Ten data cables and one mains cable enter an outdoor cabinet from below through a removable closure, of which 2,000 a year are needed. From the centre of the 190 x 92 mm opening, four M6 threads lie at x ±103.5, y ±55 on a flat field of 229.6 x 129.6 mm, and a foam frame about 10 mm wide near the closure's edge pushes back with roughly 0.25 N per mm of length; its squeeze must stay above 20% of its 5 mm, starting from a 3.2 mm gap at the screws. The cables come in ten glands with 12.5 mm threads (16 mm hexagon, 17 mm locknut) and one M16 gland (19 mm hexagon, 22 mm locknut), all locknuts must pass the opening, and an earth connection 16 mm across needs a free spot on the inner face at x 62, y -34.

Stiffness between the screws decides the thickness. Half the plate, 64 mm wide, bows about 0.5 mm over the 207 mm span under 0.25 N/mm if it is 2.28 mm thick. The foam then keeps about 26% squeeze. At 1.21 mm the plate would be 6.7 times as flexible, and the squeeze would fall below 20%.

It is DC01 steel, laser cut and powder coated. The outline is 228 x 129 mm with 11 mm corners; its straight sides lie just inside the flat field.

The small glands stand in two rows of five at 30 mm pitch, 46 mm apart. Their hexagons are 18.5 mm over the corners, so 11.5 mm stays free between neighbours for a spanner. The field is shifted 15.5 mm to one side to make room for the large gland at x 76, whose locknut still clears the opening's edge by 6 mm. The earth spot stays free.

Holes of 12.8, 16.4 and 7 mm leave play after about 0.16 mm of coat on the diameter.

CAD program (CadQuery, mm):

```python
"""Gland plate."""

import cadquery as cq

PLATE, PLATE_CORNER = (228, 129), 11
PLATE_PITCH, PLATE_HOLE = (207, 110), 7
PLATE_T = 2.28  # stiff enough to squeeze the foam between the screws
SMALL_HOLE = 12.8  # PG7, DIN 40430
LARGE_HOLE = 16.4  # M16 x 1.5, EN 60423
GLAND_FIELD, GLAND_PITCH, LARGE_AT = -15.5, (30, 46), (76, 0)

plate = (
    cq.Workplane("XY")
    .rect(*PLATE)
    .extrude(PLATE_T)
    .edges("|Z")
    .fillet(PLATE_CORNER)
)
holes = (
    cq.Workplane("XY")
    .rarray(*PLATE_PITCH, 2, 2)
    .circle(PLATE_HOLE / 2)
    .extrude(PLATE_T)
)
small_holes = (
    cq.Workplane("XY", origin=(GLAND_FIELD, 0, 0))
    .rarray(*GLAND_PITCH, 5, 2)
    .circle(SMALL_HOLE / 2)
    .extrude(PLATE_T)
)
large_hole = cq.Workplane("XY").center(*LARGE_AT).circle(LARGE_HOLE / 2).extrude(PLATE_T)

result = plate.cut(holes).cut(small_holes).cut(large_hole)
```
